This plate closes the air-inlet end of a small gripper's body, which is 18 mm wide and 19 mm high. Heights are from the lower edge, sideways positions from the middle, seen from outside.

- Locating key on the body: 9 x 2 mm with round ends, 0.7 mm proud, at height 10.5.
- Four M2 countersunk screws with 3 mm heads: ±6.5 at height 10.5 and ±5 at height 1.5. Heads mustn't stand out.
- Two guide rods with 2.47 mm ends, which reach 1.8 mm past the body, at ±3.5 and height 16.5. Each has a cone behind its end, reaching 0.25 mm past the body, that this plate must stop, with about 0.2 mm of end play per rod in all, so that the plate still seats on the body.
- Air plug at height 5: a 6.8 mm collar passes through; its 7.93 mm flange stands 0.4 mm proud of the body and must be held against 30 N.
- A 4 mm round switch slides in endways, 7 mm to the left at height 5.
- Light weight matters. 3,000 a year.

Everything here is a flat outline with holes, so the plate is laser-cut from 2 mm 6061, then reamed, pocketed, countersunk and nickel-plated. Steel would weigh nearly three times as much, and 30 N doesn't call for it.

The key's pocket is 0.9 mm deep and 0.04 mm larger than the key. It places the rod holes, because the screws have 2.2 mm clearance holes. The rod holes are 2.5 mm and countersunk on both sides; the inner countersink receives the rod's cone.

A seat 8.1 mm across and 0.4 mm deep takes the plug's flange, with 1.6 mm of plate left to hold it. The collar passes a 7 mm hole. On the left a 4.5 mm notch, open to the edge, lets the switch through. The lower screws sit so low that their 3.8 mm countersinks break the plate's edge.

The model, in build123d:

```python
"""Port plate."""

from build123d import *

EDGE_BREAK = 0.15
BODY_W = 18
BODY_H = 19
CORNER = 0.5  # chamfer on the plate's four corners, in line with the body's
BORE_Z = 5
GROOVE_Y = -7
KEY_L = 9  # a key on each end face locates and clocks the plate
KEY_W = 2
KEY_PLAY = 0.04  # half of it is left after anodising and plating
KEY_SEAT_L = 0.9  # depth of its pocket in the plate
PLATE_T = 2
NOTCH_W = 4.5  # lets the switch slide into its groove
PORT_HOLE_D = 7
PORT_SINK_D = 7.2
FLANGE_SEAT_D = 8.1  # takes the plug's flange, on the inner face
FLANGE_SEAT_L = 0.4
SCREW_HOLE_D = 2.2
SCREW_SINK_D = 3.8
UPPER_SCREWS = (6.5, 10.5)  # half pitch, height
LOWER_SCREWS = (5, 1.5)
SCREW_SPOTS = [(side * y, z) for y, z in (UPPER_SCREWS, LOWER_SCREWS) for side in (-1, 1)]
KEY_Z = UPPER_SCREWS[1]
ROD_Y = 3.5
ROD_Z = 16.5
ROD_END_D = 2.5
ROD_SINK_D = 3.1  # countersink on both sides of the plate
ON_BASE = (Align.CENTER, Align.MIN)


def plate_outline(hand):
    """An end plate seen from outside. hand is 1 with the switch notch on the left, -1 with it on the right."""
    with BuildSketch() as outline:
        Rectangle(BODY_W, BODY_H, align=ON_BASE)
        chamfer(outline.vertices(), CORNER)
        with Locations((hand * (GROOVE_Y - NOTCH_W / 2), BORE_Z)):
            SlotCenterToCenter(NOTCH_W, NOTCH_W, mode=Mode.SUBTRACT)
    return outline.sketch


hand = 1
port = True

outline = plate_outline(hand)
with BuildPart() as plate:
    extrude(outline, amount=PLATE_T, dir=(0, 0, 1))
    chamfer(plate.faces().sort_by(Axis.Z)[-1].edges(), EDGE_BREAK)
    with Locations(*[(side * ROD_Y, ROD_Z, PLATE_T) for side in (-1, 1)]):
        CounterSinkHole(ROD_END_D / 2, ROD_SINK_D / 2, counter_sink_angle=90)
    with Locations(*[(y, z, PLATE_T) for y, z in SCREW_SPOTS]):
        CounterSinkHole(SCREW_HOLE_D / 2, SCREW_SINK_D / 2, counter_sink_angle=90)
    with Locations(*[Plane((side * ROD_Y, ROD_Z, 0), z_dir=(0, 0, -1)) for side in (-1, 1)]):
        CounterSinkHole(ROD_END_D / 2, ROD_SINK_D / 2, PLATE_T / 2, 90)
    with BuildSketch():  # pocket for the body's key
        with Locations((0, KEY_Z)):
            SlotOverall(KEY_L + KEY_PLAY, KEY_W + KEY_PLAY)
    extrude(amount=KEY_SEAT_L, mode=Mode.SUBTRACT)
    if port:
        with Locations((0, BORE_Z, PLATE_T)):
            CounterSinkHole(PORT_HOLE_D / 2, PORT_SINK_D / 2, counter_sink_angle=90)
        with Locations(Plane((0, BORE_Z, 0), z_dir=(0, 0, -1))):
            Hole(FLANGE_SEAT_D / 2, FLANGE_SEAT_L)

result = plate.part
```
